- Covers the screws and cable at the wrist of a surgical arm, and shows a small round light.
- It sits on the flat end of a 47 mm barrel. Screw heads there stand 3 mm high, inside a 27 mm circle. A cable comes up on the axis, bends over about 5 mm high, falls from 15 mm out and enters the end face within 20 mm of the axis, a quarter turn from the slots.
- The barrel has two slots, 6.6 mm wide and opposite each other. Their outer walls are 20.65 mm from the axis, and each has a ledge 6 mm below the end face. They are 10.5 mm deep. Behind them, from 5 mm below the end face, is a metal housing 36 mm in diameter, round which the barrel turns.
- Light: a disc 12 mm in diameter and 1.5 mm thick, on the axis, flush outside.
- It works beside the surgeon's hands: no sharp edges, no visible fasteners, easy to wipe.
- Service removes it now and then. 40 a year.

The slots and the ban on visible fasteners point to snap hooks, and PA12 bends well enough for them. Powder printing makes hooks and dome in one piece without a tool.

The cap has the barrel's 47 mm diameter and is 10 mm high. A 9 mm radius on its upper edge leaves nothing to catch a glove. Inside it is hollow to 6.5 mm as far as 17 mm from the axis, and slopes to 2 mm at 21 mm. That clears the screws, and the cable, which falls away there too. The walls are 2.4 to 3.5 mm thick, except behind the notch described below.

Two hooks, 6 mm wide and 1.6 mm thick, reach down to the ledges. Each bends 0.65 mm on the way in, over roughly 9 mm of free length: 1.5 × 1.6 × 0.65 / 9² = 2% strain, low enough for repeated removal.

A recess of 12.3 mm, 1.5 mm deep, takes the light flush, with 2 mm of nylon left beneath it.

Service needs a hold on the cap. Bending a hook takes 6 × 1.6² × 1700 × 0.02 / (6 × 9) = 9.7 N; on the barb's 61° return, with friction of 0.3, that becomes about 44 N of pull, or nearly 90 N for both. Fingers slip off the dome long before that. So the lower edge has a notch outside one hook, 8 mm wide, 1 mm high and 1.5 mm deep, where a flat blade can lift the cap. That frees the one hook, and the raised edge gives fingers a hold to tilt out the other. The notch runs out at both ends and is bevelled above, which leaves no sharp edge, and 1 mm of wall behind it keeps dirt out.

The hooks' tips have to pass the housing behind them on the way in. A tip 3 mm beyond its barb swings 0.65 × (1 + 1.5 × 3 / 9) = 0.98 mm, and a straight one would have only 0.8 mm free. The inner face of each tip therefore tapers by 0.4 mm over its last 3 mm, which gives it 1.2 mm.

The model, in CadQuery:

```python
"""Wrist cap."""

import cadquery as cq

SIDES = (-1, 1)
HOOK_THICK, HOOK_WIDTH, HOOK_BARB = 1.6, 6, 0.9  # snap hooks
BARREL_R = 23.5
CAP_HOOK = (20.4, 5, 11)


def turned(points):
    """Revolves (diameter, z) about z."""
    profile = [(d / 2, z) for d, z in points]
    return cq.Workplane("XZ").polyline(profile).close().revolve(360, (0, 0, 0), (0, 1, 0))


def hook(length):
    """A snap hook that hangs from z = 0. Its barb faces +x, with a lead-in of 23 degrees and a return of 61. The tip's back tapers, to swing clear of the housing."""
    side = [
        (-HOOK_THICK, 0),
        (0, 0),
        (0, -length),
        (HOOK_BARB, -length - 0.5),
        (HOOK_BARB, -length - 1),
        (-0.4, -length - 4),
        (0.4 - HOOK_THICK, -length - 4),
        (-HOOK_THICK, -length - 1),
    ]
    return cq.Workplane("XZ").polyline(side).close().extrude(HOOK_WIDTH / 2, both=True)


def blade_notch():
    """The room for a blade under the lower edge, outside one hook: 8 wide, 1 high and 1.5 deep, with a bevel above."""
    ring = turned([(43, -1), (52, -1), (52, 4), (46, 1), (43, 1)])
    # its round plan runs out at both ends
    plan = cq.Workplane("XY", origin=(0, BARREL_R + 6, -2)).circle(15 / 2).extrude(7)
    return ring.intersect(plan)


part = (
    cq.Workplane("XY")
    .circle(BARREL_R)
    .extrude(10)
    .faces(">Z")
    .edges()
    .fillet(9)
    .cut(turned([(0, 0), (42, 0), (42, 2), (34, 6.5), (0, 6.5)]))
    .cut(cq.Workplane("XY", origin=(0, 0, 8.5)).circle(12.3 / 2).extrude(1.5))
    .cut(blade_notch())
)

radius, root, length = CAP_HOOK
for side in SIDES:
    part = part.union(
        hook(length).translate((radius, 0, root)).rotate((0, 0, 0), (0, 0, 1), 90 * side)
    )

result = part
```
